A tower robot's housing has a welded aluminium frame, and this belt forms the left half of its top edge. Seen from above, with the robot's centre as datum, the housing's outline runs through (−340, −345), (−383, −160), (−383, 180), (−165, 385) and (−12, 385), with 30 mm corner radii. A rim 1.9 mm thick and 52 mm high lies on the belt, flush with the outline and with the frame's top. Its M3 screws stand in pairs, 12 and 40 mm below the top, at 22% and 80% of each of the first three sides and 40% of the last. The belt meets a back plate at x −65 and wraps a 6.35 mm top rib; its lower edge meets a 3.04 mm end plate from y −145 to 165. A 3 mm plastic panel's upper edge lies against it, 55 mm below the top along the first two sides, falling over the third to 100 mm along the last. Rim and lights weigh under 2 kg; 100 a year.

The belt has to follow the outline, join a welded frame and hold small screws. I cut it from 5052 aluminium, which bends and welds well. The sheet is 3.04 mm thick and gives the M3 screws six turns of thread, so the rim needs no nuts inside the housing.

It is 105 mm high. The rim covers the upper 52 mm, and the rest backs the panel's edge, by only 5 mm at the back, and leaves a band for welding.

The belt lies 1.9 mm inside the outline, so the rim comes flush. Three bends of about 13, 47 and 43 degrees shape it. Their inside radius is 25 mm, which keeps it parallel to the outline's 30 mm corners; a brake with a radius punch makes them.

The 14 threaded holes are laser-cut while the sheet is flat and then tapped. The belt stops at y −328, short of the outline's front edge, and at x −65, where it butts against the back plate.

The model, in CadQuery:

```python
"""Left top belt, drawn upside down on the +x side with z 0 at its mid-height; half a turn about the y axis sets it in place on the left."""

import math
import cadquery as cq

SHEET = 1.9
GAUGE = 3.04
PLAN = [(340, -345), (383, -160), (383, 180), (165, 385), (12, 385)]
SHROUD_R = 30
BELT_H = 105
SPINE_W = 130
CROWN_H, CROWN_ROWS, CROWN_COLUMNS, CROWN_BACK = 52, (-14, 14), (0.22, 0.8), 0.4


def beside(path, gap):
    """The polyline that runs gap to the left of path."""
    points = [cq.Vector(*p) for p in path]
    normals = [cq.Vector(a.y - b.y, b.x - a.x).normalized() for a, b in zip(points, points[1:])]
    mitres = [normals[0], *((m + n) * (1 / (1 + m.dot(n))) for m, n in zip(normals, normals[1:])), normals[-1]]
    return [((p + m * gap).x, (p + m * gap).y) for p, m in zip(points, mitres)]


def between(a, b, part):
    return a[0] + (b[0] - a[0]) * part, a[1] + (b[1] - a[1]) * part


def plan_from(y, x, inset):
    """The right half of the shroud in plan, from y at the front to x at the back."""
    path = beside(PLAN, inset)
    return [between(path[0], path[1], (y - path[0][1]) / (path[1][1] - path[0][1])), *path[1:-1], (x, path[-1][1])]


top_side = -1

path = plan_from(-328, SPINE_W / 2, SHEET)
other = beside(path, GAUGE)

p = (
    cq.Workplane("XY")
    .workplane(offset=-BELT_H / 2)
    .polyline([*path, *other[::-1]])
    .close()
    .extrude(BELT_H)
)
for point, twin in zip(path[1:-1], other[1:-1]):
    p = p.edges(cq.selectors.NearestToPointSelector((*point, 0))).fillet(SHROUD_R - SHEET)
    p = p.edges(cq.selectors.NearestToPointSelector((*twin, 0))).fillet(SHROUD_R - SHEET - GAUGE)

rise = top_side * (BELT_H - CROWN_H) / 2
for a, b, columns in zip(PLAN, PLAN[1:], [CROWN_COLUMNS] * 3 + [(CROWN_BACK,)]):
    face = cq.Plane(
        origin=(*a, rise),
        xDir=(b[0] - a[0], b[1] - a[1], 0),
        normal=(b[1] - a[1], a[0] - b[0], 0),
    )
    screws = (
        cq.Workplane(face)
        .pushPoints([(part * math.dist(a, b), z) for part in columns for z in CROWN_ROWS])
        .circle(3 / 2)
        .extrude(-(SHEET + 2 * GAUGE))
    )
    p = p.cut(screws)

result = p
```
